The base of an upright turbomolecular pump holds off 1 bar of outside air and passes an estimated 50 W from motor and bearings to a fan 89 mm from its axis; 400 are needed a year. Measured up from its underside, it seats a 42.8 mm bearing sleeve and its spring under a shoulder at 23.4 mm, a post with motor and greased upper bearing (63.94 mm spigot, 88 mm flange) at 53 mm, the housing (146 mm bore, eight M5 screws on 162 mm) at 102 mm, and a drag sleeve with a 115.9 mm spigot at 110 mm. Gas from round the post leaves by a stub (24.9 mm spigot) at 77 mm, 157.5° from the fan; nine wires pass the 16 mm shaft to a socket (17.9 mm spigot) at 37 mm, 112.5° the other way; a 68 mm cap, four feet and the fan's bracket screw on below.

Most seats share one axis, so the base is turned from 6061-T6 bar; ports, flats and threads are then milled. Aluminium also carries the heat well.

Three grooves, 5 mm high and 14 mm deep, turn π x 172 x 15 mm = 81 cm² of side into about 485 cm², before the stub's pocket is cut. Their floors stay 14 mm outside the 116 mm ring channel that gathers the gas. The housing's threads, drilled 14.6 mm deep, end 2.4 mm above the top groove.

The stub's flat lies 68 mm from the axis, deeper than the groove floors at 72 mm, so its O-ring gets an unbroken face.

Under the motor, a shroud with a 2 mm wall keeps the wires off the shaft. A 4 mm hole vents this room to the ring channel through the socket's bore; without it, the room's gas would be drawn through the upper bearing's grease. The outside has a satin finish.

The model, in CadQuery:

```python
"""Base."""

import math
import cadquery as cq

SLIP = 0.1
EDGE = 0.5
PITCH = {2.5: 0.45, 3: 0.5, 4: 0.7, 5: 0.8, 10: 1}
GLAND_W = 3.3
GLAND_H = 1.9
BASE_D, BASE_H, LOWER_D = 172, 102, 128
FIN_Z, FIN, FIN_ROOT_D, FIN_N = 55, 5, 144, 3
GROOVE_ZS = [FIN_Z + FIN + 2 * FIN * k for k in range(FIN_N)]
SPIGOT_H = 8  # centres the housing
CUP_D, CUP_Z = 116, 53  # ring channel that gathers the gas
ROOM_D, ROOM_Z, BYPASS_D, BYPASS_R = 62, 27, 4, 50  # wiring room under the motor, and its vent to the ring channel
SHROUD_D, SHROUD_BORE, SHROUD_Z = 22, 18, 44  # keeps the wires off the shaft
BOLT_PCD, BOLT_N, BOLT_TAP = 162, 8, 13
TAP_DEPTH = {2.5: 6, 3: 6, 4: 8.5, 5: 10}
FOOT_H = 15
FOOT_GRID = (84, 52)
CAP_PCD = 58
CAP_N = 4
BORE_D = 146
PORT_AT, PORT_Z, PORT_FLAT, PORT_D, PORT_GRID = -22.5, 77, 68, 25, 34
POCKET = 44
POCKET_R = 5
SOCKET_AT, SOCKET_Z, SOCKET_FLAT, SOCKET_D, SOCKET_GRID = 67.5, 37, 61, 18, 24
SOCKET_SEAT = 34
DOWEL_D = 3
DOWEL_SUNK = 6
DOWEL_R = 63
BOTTOM_WIDE = 8
SEAT_D = 43
SLEEVE_LIP = 5
LIFT = 0.4
SHAFT_Z = 13
JOURNAL_Z = 12
POST_D = 64
POST_FLANGE_D = 88
POST_PCD = 74
POST_N = 6
ARM_XS = (-22, -32)
ARM_Y = 50
ARM_HOLES = [(x, side * ARM_Y) for x in ARM_XS for side in (-1, 1)]
SPRING_Z = SHAFT_Z + JOURNAL_Z + BOTTOM_WIDE + SLEEVE_LIP + LIFT


def flat(angle, radius, z):
    """A flat on the base's side, looking outward."""
    c, s = math.cos(math.radians(angle)), math.sin(math.radians(angle))
    return cq.Workplane(cq.Plane(origin=(radius * c, radius * s, z), xDir=(-s, c, 0), normal=(c, s, 0)))


PORT, SOCKET = flat(PORT_AT, PORT_FLAT, PORT_Z), flat(SOCKET_AT, SOCKET_FLAT, SOCKET_Z)


def turned(*corners):
    """A body of revolution about z, through corners (diameter, height)."""
    return (cq.Workplane("XZ").polyline([(d / 2, z) for d, z in corners]).close()
            .revolve(360, (0, 0, 0), (0, 1, 0)))


def ring(outside, bore, high, z=0):
    return turned((bore, z), (outside, z), (outside, z + high), (bore, z + high))


def rims(body, *corners):
    """The round edges at corners (diameter, height)."""
    return body.edges("%CIRCLE").filter(
        lambda e: any(abs(2 * e.radius() - d) < 0.01 and (e.Center() - cq.Vector(0, 0, z)).Length < 0.01
                      for d, z in corners))


def tapped(points, size, depth=None):
    """Blind threads at the current points, drilled two pitches deeper."""
    depth = depth or TAP_DEPTH[size]
    return points.cboreHole(size - PITCH[size], size, depth, depth + 2 * PITCH[size])


spigot, top = BORE_D - SLIP, BASE_H + SPIGOT_H
gland, shoulder = SEAT_D + 2 * GLAND_W, SPRING_Z - FOOT_H
base = turned((gland, 0), (LOWER_D, 0), (LOWER_D, FIN_Z), (BASE_D, FIN_Z), (BASE_D, BASE_H), (spigot, BASE_H),
              (spigot, top), (CUP_D, top), (CUP_D, CUP_Z), (POST_D, CUP_Z), (POST_D, SHROUD_Z), (SHROUD_BORE, SHROUD_Z),
              (SHROUD_BORE, shoulder), (SEAT_D, shoulder), (SEAT_D, GLAND_H), (gland, GLAND_H))
base = base.cut(ring(ROOM_D, SHROUD_D, SHROUD_Z - ROOM_Z, ROOM_Z))
base = rims(base, (LOWER_D, 0), (BASE_D, FIN_Z), (BASE_D, BASE_H), (spigot, top), (CUP_D, top),
            (POST_D, CUP_Z), (SEAT_D, GLAND_H)).chamfer(EDGE)
for z in GROOVE_ZS:
    base = base.cut(ring(BASE_D, FIN_ROOT_D, FIN, z))

# the stub's pocket, open downward
pocket = (cq.Sketch().push([(0, -POCKET_R)]).rect(POCKET, POCKET + 2 * POCKET_R)
          .reset().vertices().fillet(POCKET_R))
base = base.cut(PORT.placeSketch(pocket).extrude(BASE_D / 2))
base = base.cut(SOCKET.rect(LOWER_D / 2, SOCKET_SEAT).extrude(BASE_D / 2))

# the socket bore's inner mouth is rounded by hand for the wires; it is drawn sharp
for place, bore, depth, grid, screw in ((PORT, PORT_D, PORT_FLAT - POST_FLANGE_D / 2, PORT_GRID, 4),
                                        (SOCKET, SOCKET_D, SOCKET_FLAT - SHROUD_D, SOCKET_GRID, 3)):
    base = (base.copyWorkplane(place).pushPoints([(0, 0)])
            .cboreHole(bore, bore + 2 * GLAND_W, GLAND_H, depth))
    base = tapped(base.copyWorkplane(place).rarray(grid, grid, 2, 2), screw)

rim = cq.Workplane("XY", origin=(0, 0, BASE_H))
base = tapped(base.copyWorkplane(rim).polarArray(BOLT_PCD / 2, 0, 360, BOLT_N), 5, BOLT_TAP)

floor = cq.Workplane("XY", origin=(0, 0, CUP_Z)).transformed(rotate=(0, 0, SOCKET_AT))
base = tapped(base.copyWorkplane(floor).polarArray(POST_PCD / 2, 90, 360, POST_N), 5)
# so that the motor room's gas isn't drawn through the upper bearing
base = base.copyWorkplane(floor).pushPoints([(BYPASS_R, 0)]).hole(BYPASS_D, CUP_Z - SOCKET_Z)

base = (base.copyWorkplane(cq.Workplane("XY", origin=(0, 0, top)))
        .pushPoints([(0, DOWEL_R)]).hole(DOWEL_D, DOWEL_SUNK + 1))

underside = cq.Workplane(cq.Plane(origin=(0, 0, 0), xDir=(1, 0, 0), normal=(0, 0, -1)))
base = tapped(base.copyWorkplane(underside).polarArray(CAP_PCD / 2, 0, 360, CAP_N), 4)
base = tapped(base.copyWorkplane(underside).rarray(*FOOT_GRID, 2, 2), 4)
base = tapped(base.copyWorkplane(underside).pushPoints(ARM_HOLES), 4)

result = base
```
